The face of a small flying camera has two dark windows, one above the other. The real lens looks through the upper one. This part is the lower window: it should look like a second lens, and nothing sees through it.

Heights are from the camera's tilt axis.

- It is glued into a recess with a flat floor, more than 3.5 mm deep. The recess spans z −14.3 to −3.9 and is 14.6 mm wide at the bottom and 16.6 mm at the top. Its corners have a radius of 1.3 mm.
- The recess floor has a round dimple, 2 mm across and 0.6 mm deep, on the centre line at z −9.1.
- The upper window has a raised ring 9 mm across, 0.3 mm proud of its plate; the two should match.
- The edge and the face are in plain view.
- It sees sun and dust, and no load.
- 50,000 a year.

Since nothing looks through it, this part is all surface. I mould it in opaque black polycarbonate in a polished cavity, which gives gloss without paint.

The plate is 1 mm thick and leaves 0.1 mm round its edge in the recess. A ring 9.2 mm across stands 0.3 mm proud, like the one above. Inside it a shallow dome, 6.6 mm across, rises to 0.5 mm above the plate, and the groove between the two reads as the edge of a lens. There is no hole and the black is opaque, so the glue and the recess stay hidden; a smoked grade would show them through 1 mm.

A gate on the edge would show. It goes on the back instead, at the middle of the ring, where the dimple in the recess takes its stub and lets the plate lie flat. The mould parts part of the way up the edge, at 0.4 mm.

The part in build123d (millimetres):

```python
"""Lower faceplate. x across, y up from the camera's tilt axis (the brief's z), z forward from the recess floor."""

import math
from build123d import *

CAMERA_PLATES = [(1.6, 13, 8.8, 10.4), (-14.2, -4, 7.2, 8.2)]  # from, to, half width below and above
CAMERA_LENSES = [(7.4, 9), (-9.1, 9.2)]  # height, diameter


def tan(degrees):
    return math.tan(math.radians(degrees))


def outline(corners, z=0, inset=0):
    """A closed wire through corners (x, y, radius) that run anticlockwise, moved in by inset."""
    points, runs = [Vector(c[0], c[1], z) for c in corners], []
    for k, corner in enumerate(corners):
        a, b = (points[k] - points[k - 1]).normalized(), (points[(k + 1) % len(points)] - points[k]).normalized()
        left_a, left_b = Vector(-a.Y, a.X), Vector(-b.Y, b.X)
        tip = points[k] + (left_a + left_b) * (inset / (1 + a.dot(b)))
        turn = math.atan2(a.cross(b).Z, a.dot(b))
        radius = max(corner[2] - math.copysign(1, turn) * inset, 0.2) if len(corner) > 2 and corner[2] else 0
        reach = radius * math.tan(abs(turn) / 2)
        runs.append((tip - a * reach, tip + (b - a).normalized() * (radius / math.cos(turn / 2) - radius), tip + b * reach))
    edges = []
    for k, (start, middle, end) in enumerate(runs):
        if (end - start).length > 1e-6:
            edges.append(Edge.make_three_point_arc(start, middle, end))
        edges.append(Edge.make_line(end, runs[(k + 1) % len(runs)][0]))
    return Wire(edges)


def prism(corners, z0, z1, draft=1, inset=0):
    """The outline at z0, narrowing by the draft toward z1."""
    if not draft:
        return Solid.extrude(Face(outline(corners, z0, inset)), (0, 0, z1 - z0))
    return Solid.make_loft([outline(corners, z0, inset), outline(corners, z1, inset + abs(z1 - z0) * tan(draft))], ruled=True)


def post(x, y, z0, z1, d, draft=0):
    """A round post of diameter d at z0, narrowing by the draft toward z1."""
    plane, height = Plane((x, y, z0), x_dir=(1, 0, 0), z_dir=(0, 0, z1 - z0)), abs(z1 - z0)
    return Solid.make_cone(d / 2, d / 2 - height * tan(draft), height, plane) if draft else Solid.make_cylinder(d / 2, height, plane)


def turned(profile, x=0, y=0):
    """A solid of revolution about z from corners (radius, z, corner radius)."""
    return Pos(x, y) * Solid.revolve(Face(Plane.XZ * outline(profile)), 360, Axis.Z)


def plate_outline(low, high, below, above):
    return [(-below, low, 1.2), (below, low, 1.2), (above, high, 1.2), (-above, high, 1.2)]


number = 1

height, d = CAMERA_LENSES[number]
with BuildPart() as plate:
    add(prism(plate_outline(*CAMERA_PLATES[number]), 0, 1, 0))
    add(turned([(d / 2 - 0.9, 0.9), (d / 2, 0.9), (d / 2 - 0.1, 1.3), (d / 2 - 0.8, 1.3)], 0, height))
    if number:
        add(turned([(0, 0.9), (d / 2 - 1.3, 0.9), (d / 2 - 1.3, 1.05), (1.4, 1.5, 4), (0, 1.5)], 0, height))
    else:
        add(post(0, height, -1, 2, 7), mode=Mode.SUBTRACT)

result = plate.part
```
